The elbow of a handling robot turns in two tapered roller bearings, one in each ear of the lower arm. We need a cover for each ear that also holds the bearing's outer ring in place and sets its preload.

Distances are from the elbow's middle plane. The ear's outer face is at 158 mm and is machined to 177 mm across. Its bore is 110 mm, with six M8 threads, 16 mm deep, on a 146 mm circle. The outer ring's face lies at 150 mm, with a shim pack of 1 mm, 90 by 109.8 mm, on it. The elbow shaft also ends at 150 mm and turns.

The ring pushes outward with up to about 11 kN. The bearing must be regreased from outside without taking anything off. Coolant mist and dust. 400 a year.

The cover works as a plate held at its screws and pushed at the spigot's rim, on a circle 104 mm across. With a 10 mm flange the bending where the ring pushes is about 11,000 x 21 / 327 x 6 / 10² = 42 MPa, low enough for aluminium 6061-T6, which saves weight at the end of the arm.

I turn it with a 109.9 mm spigot that enters the bore by 7 mm and stops at the shims, so the pack's thickness alone sets the preload. The spigot is recessed to 98 mm across and 5 mm deep. That keeps it well clear of the turning shaft and leaves a room for grease.

The flange is 172 mm across, just inside the ear's machined face. Its six holes are counterbored 5 mm, which leaves 5 mm under the heads. An M6 thread, 40 mm off centre, takes a grease nipple that opens into the recess. The cap is painted on its outside only: the spigot has just 0.05 mm of room a side in the bore, and paint under the flange or on the spigot's end would upset the preload.

Laid dry on the ear, the flange would let coolant mist creep in and past the spigot, through that 0.05 mm, to the open bearing. So I fit it with a thin, closed bead of anaerobic flange sealant between the spigot and the screw holes, where the flat land is over 12 mm wide. The bead goes on clean faces, once the shim pack has been chosen. A gasket would hold the flange off the ear and change the preload; the sealant still lets metal meet metal, so the shims' setting stands.

CAD program (CadQuery, mm):

```python
"""Elbow cap."""

import cadquery as cq

EAR_OUT = 158
ELBOW_BEARING = (70, 110, 25)
ELBOW_BEARING_W = 150
ELBOW_CAP_D, ELBOW_CAP_T = 172, 10
ELBOW_SHIM = 1
CLEARANCE = {3: 3.4, 4: 4.5, 5: 5.5, 6: 6.6, 8: 9, 10: 11, 12: 13.5, 16: 17.5}

start, end = ELBOW_BEARING_W + ELBOW_SHIM, EAR_OUT + ELBOW_CAP_T
lead = 1
spigot, flange, bore = (ELBOW_BEARING[1] - 0.1) / 2, ELBOW_CAP_D / 2, 98 / 2

# The flange's underside stays bare: it goes on with a closed bead of anaerobic flange sealant inside the screw holes
profile = [
    (0, EAR_OUT - 2),
    (bore, EAR_OUT - 2),
    (bore, start + lead),
    (bore + lead, start),
    (spigot - lead, start),
    (spigot, start + lead),
    (spigot, EAR_OUT),
    (flange - lead, EAR_OUT),
    (flange, EAR_OUT + lead),
    (flange, end - lead),
    (flange - lead, end),
    (0, end),
]
part = cq.Workplane("XZ").polyline(profile).close().revolve(360, (0, 0, 0), (0, 1, 0))

# Clearance holes for the M8 screws
part = (
    part.faces(">Z")
    .workplane(origin=(0, 0, 0))
    .polarArray(146 / 2, 30, 360, 6)
    .cboreHole(CLEARANCE[8], 15, 5)
)

# Threads are drawn plain, at the major diameter
part = part.faces(">Z").workplane(origin=(0, 0, 0)).pushPoints([(80 / 2, 0)]).hole(6)

result = part
```
